Above one wheel of a small electric vehicle hang a door motor and its wiring. This part keeps water and stones off them.

Datum: the wheel's axle at rest. x runs outward from the vehicle's middle, y toward the vehicle's nearer end.

- Tyre: 400 × 100, centred at x = 372. It rises to 253.5 above the axle, and reaches 235 fore and aft when steered.
- Motor: underside 267 above the axle; the heads of its three fixing screws hang to 262. A screw with an 18 mm washer hangs to 259.4 at x = 335, y = −10, and must stay reachable from below.
- Fixing: M5 threads at (274, −45), (274, 40) and (338, 41), with spacers that end 259 above the axle.
- Body side: inner face at about x = 425 over the wheel, but only 380 at axle height, 250 toward the vehicle's end.
- Salt spray and grit.
- 600 a year.

There are only 13.5 mm between the highest tyre and the motor. A round liner would waste that room at its crown, so the top is flat: 190 long, with its underside 258 above the axle. That leaves 4.5 mm to the tyre in the worst case, 7 to the motor and 2 to the heads of its fixing screws.

From there two sloping flats and two upright ones go round the tyre, 252 from the axle fore and aft. Five flats need four bends in one strip of 2 mm aluminium, with no forming tool. Powder coating guards it against salt.

A strip of 1 mm would be too limp. The ends hang free from the three screws at the top, and at 1 mm the long one sags about 6 mm toward the tyre under its own weight. A bump of 3 g makes that 19, and only 17 are free beside a steered tyre. At 2 mm the end moves 5 mm on that bump, and 12 stay free. The second millimetre lies on the outside, where it takes no room from the tyre. The spacers must therefore end at 260, not 259: their designer is asked to make them 1 mm shorter.

It covers x from 260 to 418. Toward the vehicle's end the body side closes in, so there the strip tapers to 376. On that side it stops 20 above the axle, on the other 25 below it.

A 22 mm hole lies under the motor's screw. It clears the screw's head, which reaches 0.6 mm into it, and lets a key in from below. Left open, it would also let the tyre's spray and grit up to the motor's shaft, so a removable rubber plug closes it: a bought blind grommet for 2 mm sheet, pressed in from below. Its rims may stand no more than 2 mm off the sheet on either side, which leaves 2.5 to the highest tyre. It must be hollow on top, at least 14 mm wide and down to the sheet's underside, since the screw turns with the shaft: that keeps the plug's floor 1.4 mm under the head. Three 5.5 mm holes take the fixing screws. The plug isn't drawn below.

CAD program (FreeCAD, mm):

```python
"""Arch liner B."""

import math
import FreeCAD as App
import Part
from FreeCAD import Vector

AXLE_Y = 660
CLEAR = {3: 3.4, 4: 4.5, 5: 5.5, 6: 6.6, 8: 9, 10: 10.2}  # clearance holes
ARCH_LINER_R = 252
ARCH_LINER_T = 2  # at 1, the long end would swing onto a steered tyre
ARCH_LINER_X = (260, 418, 376)
ARCH_SPACERS = [(274, 615), (274, 700), (338, 701)]
ARCH_LINER_TOP, ARCH_LINER_FLAT = 258, 95  # over the axle, and half as long; with one damper closed and the other open a rear tyre rises to 253.5
ARM_PIVOT = (335, 650)
X = Vector(1, 0, 0)
Z = Vector(0, 0, 1)


def tan(degrees):
    return math.tan(math.radians(degrees))


def outline(points, radii):
    """A polygon; each corner takes its own radius."""
    corners = []
    for i, (p, r) in enumerate(zip(points, radii)):
        if not r:
            corners.append([p])
            continue
        back = (points[i - 1] - p).normalize()
        on = (points[(i + 1) % len(points)] - p).normalize()
        half = back.getAngle(on) / 2
        reach = r / math.tan(half)
        middle = p + (back + on).normalize() * (r / math.sin(half) - r)
        corners.append([p + back * reach, middle, p + on * reach])
    edges = []
    for i, corner in enumerate(corners):
        edges.append(Part.LineSegment(corners[i - 1][-1], corner[0]).toShape())
        if len(corner) == 3:
            edges.append(Part.Arc(*corner).toShape())
    return Part.Face(Part.Wire(edges))


def bend_radius(t):
    return t if t < 2.5 else 1.5 * t


def folded(path, t):
    """Section of a folded sheet, across x: its outer face follows the path, the metal lies to its left. All bends turn left."""
    ways = [(b - a).normalize() for a, b in zip(path, path[1:])]
    left = [X.cross(way) for way in ways]
    other = [p + (a + b) * (t / (1 + a.dot(b))) for p, a, b in zip(path, [left[0], *left], [*left, left[-1]])]
    bends = len(path) - 2
    near = [0, *[bend_radius(t) + t] * bends, 0]
    far = [0, *[bend_radius(t)] * bends, 0]
    return outline(path + other[::-1], near + far)


def drill(shape, d, spots, way=Z, depth=20):
    """Holes from each spot along way."""
    return shape.cut([Part.makeCylinder(d / 2, depth, Vector(*spot), way) for spot in spots])


def make_arch_liner_a():
    """Five flats round a wheel, whose axis is x; the end toward -y narrows with the body side. Liner B is its mirror image, and narrows toward +y."""
    r, flat, (inner, outer, narrow) = ARCH_LINER_R + ARCH_LINER_T, (ARCH_LINER_R + ARCH_LINER_T) * tan(22.5), ARCH_LINER_X
    top = ARCH_LINER_TOP + ARCH_LINER_T
    path = [(r, -25), (r, flat), (ARCH_LINER_FLAT, top), (-ARCH_LINER_FLAT, top), (-r, flat), (-r, 20)]
    liner = folded([Vector(inner, y, z) for y, z in path], ARCH_LINER_T).extrude(Vector(outer - inner, 0, 0))
    side = [(outer, -flat - 15), (narrow, 15 - r), (narrow, -r - 5), (outer + 5, -r - 5), (outer + 5, -flat - 15)]
    liner = liner.cut(outline([Vector(x, y, -r) for x, y in side], [0] * len(side)).extrude(Vector(0, 0, 2 * r)))
    liner = drill(liner, CLEAR[5], [(x, AXLE_Y - y, top) for x, y in ARCH_SPACERS], Vector(0, 0, -1), 3)
    return drill(liner, 22, [(ARM_PIVOT[0], AXLE_Y - ARM_PIVOT[1], top)], Vector(0, 0, -1), 3)  # lets a key in to the motor's screw; a rubber plug closes it


piece = make_arch_liner_a()

result = piece.mirror(Vector(0, 0, 0), Vector(0, 1, 0))
Part.show(result)
```
